Connect a plastic cutting disc to its motor. Heights count upward from the face on which the disc bears.

The shaft is 8 mm with a flat, 7 mm across it. It ends at 0.5, has a shoulder at 12, and carries an M4 thread in its end. The disc is 3 mm thick, has a round recess 40.2 mm across to centre it, a 13 mm hole in the middle, and three holes on a 29 mm circle for M4 × 8 screws from below. A fixed guard surrounds the shaft with a 22 mm hole between heights 7.7 and 11. Under it, four fixed screw heads, 7.6 mm across on a 38 mm circle, reach down to 5.5. Stay clear of both.

It runs at 3,000 rpm with 0.2 N m, 0.4 at most. If a blade is lost, 18 N of unbalance turns with the disc. Wet grass gets in. The disc must come off for service many times. 30,000 a year.

True running and threads that survive repeated service call for metal. Aluminium 6061-T6 is light, turns quickly from bar, and withstands wet grass.

The flange is 40 mm across, so the disc's recess centres it within 0.1 mm. It is 5 mm thick, exactly the thread that an M4 × 8 screw has left after 3 mm of disc. Its top stays 2.7 mm below the guard, but only 0.5 mm below the screw heads there, so neither the flange nor the disc's screws may grow.

A 20 mm boss passes the guard's hole with 1 mm all round and ends at 12 mm on the shaft's shoulder. A screw in the shaft's end clamps it there through a 12 mm washer, which lies in the disc's middle hole; the screw's own 7.6 mm head would bear only on a sliver beside the bore's flat, less than 0.8 mm wide.

The bore is broached to the shaft's D shape with 0.06 mm play, and the flat drives over 11.5 mm. At 0.4 N m it bears with about 7 MPa on average, low for this alloy. Outer edges are broken by 0.4 mm.

CAD program (build123d, mm):

```python
"""Disc hub. z = 0 is the face that the disc bears on."""

import math
from build123d import *

WALL = 3
DISC_Z = 56
HUB_PCD = 29
HUB_D = 20
HUB_FLANGE = 40
HUB_T = 5
HUB_TOP = 71
HUB_BREAK = 0.4
HUB_PLAY = 0.06
CUTTER_SHAFT = 8
CUTTER_FLAT = 7
HUB_Z = DISC_Z + WALL
HUB_L = HUB_TOP - HUB_Z
CUT = Mode.SUBTRACT
UP = (Align.CENTER, Align.CENTER, Align.MIN)


def polar(r, degrees, at=(0, 0)):
    return at[0] + r * math.cos(math.radians(degrees)), at[1] + r * math.sin(math.radians(degrees))


def d_section(d, flat):
    with BuildSketch() as section:
        Circle(d / 2)
        with Locations((flat - d / 2, 0)):
            Rectangle(d, d, align=(Align.MIN, Align.CENTER), mode=CUT)
    return section.sketch


def hub_screws():
    return [polar(HUB_PCD / 2, angle) for angle in (30, 150, 270)]


with BuildPart() as hub:
    Cylinder(HUB_FLANGE / 2, HUB_T, align=UP)
    Cylinder(HUB_D / 2, HUB_L, align=UP)
    rims = hub.edges().filter_by(GeomType.CIRCLE)
    chamfer([*rims.group_by(SortBy.RADIUS)[-1], rims.sort_by(Axis.Z)[-1]], HUB_BREAK)
    extrude(d_section(CUTTER_SHAFT + HUB_PLAY, CUTTER_FLAT + HUB_PLAY), amount=HUB_L, mode=CUT)
    with Locations(*hub_screws()):
        Cylinder(2, HUB_T, align=UP, mode=CUT)  # M4

result = hub.part
```
